This bracket carries one upright post of a tray-forming tool and slides on the base to set the tray's width.

- Datum: post's inner face x = 0 (outwards positive), seam with a mirrored twin y = 0, base top z = 0.
- Post: 26 mm wide, centred on y = 21; M8 threads at z = 28 and 81.
- Twin: meets it on the seam, with 5 mm dowels at (x, z) = (-4.5, 95) and (-50, 4).
- Base: groove on the seam, 12 wide and 2.5 deep, shared with the twin; its inner end is at x = -74.5 when narrowest.
- M8 clamp at y = 21, moving from x = -21 to -59.5 as the tray widens; washer 16.6 mm. The base's edge is then at x = -39.5.
- A block stands at x = -77 when narrowest.
- Load: 250 N upwards at x = 24, up to y = 211.5.
- 200 a year.

The widest setting governs: the clamp then sits near the toe and the post hangs beyond the base. With the toe at x = -70, the load's offset along x asks 250 × 94/10.5 = 2.2 kN of the screw. Along y the foot bears only from the groove's edge at y = 6, so that offset asks 250 × 205.5/15 = 3.4 kN. One contact near the toe balances both, so the screw sees the larger, 3.4 kN. An M8 clamp holds it.

I mill the bracket from a 6061-T6 block and anodise it. Its foot is 72 x 42 x 10 mm. At the clamp, the 33 mm left beside the slot carries 250 × 83.5/550 = 38 MPa in bending; twist adds to that and needs a test. A 5 mm rib stiffens foot and wall.

The post sits in a seat 26.1 mm wide and 2 deep, which keeps it upright. A half tongue, 5.975 mm wide, runs along the seam and is cut in one set-up with it. Above the foot the seam is relieved by 0.1 mm, so the pair meets only where it is guided. The root fillet is relieved for the washer.

The part in CadQuery (millimetres):

```python
"""Side bracket right."""

import math
import cadquery as cq

WIDTH = 284
CLEAR = {4: 4.5, 5: 5.5, 6: 6.6, 8: 9}  # ISO 273, medium
DRILL_ANGLE = 140
SUNK_HEAD = {5: 10, 6: 13.44, 8: 17.92}  # the cone at the head's top: DIN 965 for M5, ISO 10642 for M6 and M8
HEAD_SET = 0.2  # countersunk heads lie so far below the face
SINK = {d: head + 2 * HEAD_SET for d, head in SUNK_HEAD.items()}
SLOT_W = CLEAR[8]
CLOSE_PLAY, PLAY = 0.05, 0.1  # of the pair's tongue in the base's groove; of the post in its seat
LEAD_IN = 0.5
BASE_T = 12
SIDE_CLAMP_X = 100
TONGUE_H = 2
SIDE_GROOVE_W = 12
DOWEL_D = 5
DOWEL_DEPTH = 6.3
DOWEL_DRILL, DOWEL_RUN = 4.8, 1
POST_T = 21
POST_W = 26
POST_GAP = 16
POST_SCREW_Z = (40, 93)
FOOT_T, BRACKET_H = 10, 106
SIDE_W, SIDE_FOOT_L, SIDE_WALL_T, SIDE_ROOT_R = 42, 72, 11, 7
SEAT_DEPTH, SIDE_BEVEL, SIDE_TOE_BEVEL = 2, 7, 6
RIB_GAP, RIB_T, RIB_L, RIB_H, RIB_TOP = 2, 5, 57, 100, 6
RIB_R = 2.5  # where the rib meets foot and wall
SIDE_SLOT_L, RELIEF_D = 38.5, 22
SIDE_TONGUE_END = -4  # the tongue runs from the toe to here
SEAM_RELIEF = 0.1  # off the wall, so that a pair meets only along the feet, which are cut with the tongue
SEAM_DOWELS = ((-4.5, 95), (-50, 4))
SEAT_X = WIDTH / 2 - POST_T
POST_Y = POST_GAP / 2
CLAMP_Y = POST_Y + POST_W / 2
SIDE_WALL_X = SEAT_DEPTH - SIDE_WALL_T
SIDE_TOE_X = SEAT_DEPTH - SIDE_FOOT_L
SIDE_SLOT = (SIDE_CLAMP_X - SEAT_X - SIDE_SLOT_L, SIDE_CLAMP_X - SEAT_X)
SIDE_TONGUE_W = (SIDE_GROOVE_W - CLOSE_PLAY) / 2


def rib_edge():
    """The rib's free edge, from the foot to the wall: x, z and the radius of each corner."""
    return [(SIDE_WALL_X - RIB_L, FOOT_T, RIB_R), (SIDE_WALL_X - RIB_TOP, RIB_H, 0), (SIDE_WALL_X, RIB_H, RIB_R)]


def blind_hole(d, depth, core=None, extra=0.0, mouth=0.0):
    """What a blind hole takes away below z = 0: thread or reamed seat, the drill's run beyond it, and its point."""
    core = core or d
    point = core / 2 / math.tan(math.radians(DRILL_ANGLE / 2))
    steps = [(d / 2 + mouth, 0), (d / 2, -mouth)] if mouth else [(d / 2, 0)]
    steps += [(d / 2, -depth), (core / 2, -depth), (core / 2, -depth - extra), (0, -depth - extra - point), (0, 0)]
    return cq.Workplane("XZ").polyline(steps).close().revolve(360, (0, 0, 0), (0, 1, 0))


def dowel_hole(d):
    return blind_hole(d, DOWEL_DEPTH, DOWEL_DRILL, DOWEL_RUN, LEAD_IN)


dowel_fit = DOWEL_D

seat = dowel_hole(dowel_fit).rotate((0, 0, 0), (1, 0, 0), 90)

bracket = (
    cq.Workplane("XZ")
    .polyline([(SIDE_TOE_X, 0), (SEAT_DEPTH, 0), (SEAT_DEPTH, BRACKET_H), (SIDE_WALL_X, BRACKET_H), (SIDE_WALL_X, FOOT_T), (SIDE_TOE_X, FOOT_T)])
    .close()
    .extrude(-SIDE_W)
    .edges(cq.selectors.NearestToPointSelector((SIDE_WALL_X, SIDE_W / 2, FOOT_T)))
    .fillet(SIDE_ROOT_R)
    # heel and toe, on the open side
    .edges("|Z and >X and >Y")
    .chamfer(SIDE_BEVEL)
    .edges("|Z and <X and >Y")
    .chamfer(SIDE_TOE_BEVEL)
)

rib = (
    cq.Workplane("XZ", origin=(0, RIB_GAP, 0))
    .polyline([(SIDE_TOE_X, 0), (0, 0), (0, BRACKET_H), (SIDE_WALL_X, BRACKET_H), *[c[:2] for c in reversed(rib_edge())], (SIDE_TOE_X, FOOT_T)])
    .close()
    .extrude(-RIB_T)
)
for x, z, r in rib_edge():
    if r:
        rib = rib.edges(cq.selectors.NearestToPointSelector((x, RIB_GAP + RIB_T / 2, z))).fillet(r)

# half of the guide tongue
tongue = (
    cq.Workplane(origin=(SIDE_TOE_X, 0, -TONGUE_H))
    .box(SIDE_TONGUE_END - SIDE_TOE_X, SIDE_TONGUE_W, TONGUE_H, centered=False)
    .edges("|X and <Z and >Y")
    .chamfer(LEAD_IN)
)
bracket = bracket.union(rib).union(tongue)

# the post's seat
post_seat = cq.Workplane(origin=(0, CLAMP_Y, 0)).box(SEAT_DEPTH, POST_W + PLAY, BRACKET_H, centered=(False, True, False))
bracket = bracket.cut(post_seat)
bracket = bracket.edges("|Z and >X").sort(lambda e: e.Center().y)[1:3].chamfer(LEAD_IN)

seam = cq.Workplane(origin=(SIDE_TOE_X, 0, FOOT_T)).box(SIDE_FOOT_L, SEAM_RELIEF, BRACKET_H, centered=False)
slot = cq.Workplane(origin=(sum(SIDE_SLOT) / 2, CLAMP_Y, 0)).slot2D(SIDE_SLOT_L + SLOT_W, SLOT_W).extrude(FOOT_T)
# room for the washer
relief = cq.Workplane(origin=(SIDE_SLOT[1], CLAMP_Y, FOOT_T)).circle(RELIEF_D / 2).extrude(SIDE_ROOT_R)
bracket = bracket.cut(seam).cut(slot).cut(relief)

wall = cq.Workplane("ZY", origin=(SIDE_WALL_X, CLAMP_Y, 0))
low, high = ((z - BASE_T, 0) for z in POST_SCREW_Z)
bracket = bracket.copyWorkplane(wall).pushPoints([low]).cskHole(CLEAR[8], SINK[8], 90, SIDE_WALL_T)
bracket = bracket.copyWorkplane(wall).pushPoints([high]).hole(CLEAR[8], SIDE_WALL_T)

for x, z in SEAM_DOWELS:
    bracket = bracket.cut(seat.translate((x, 0, z)))

result = bracket
```
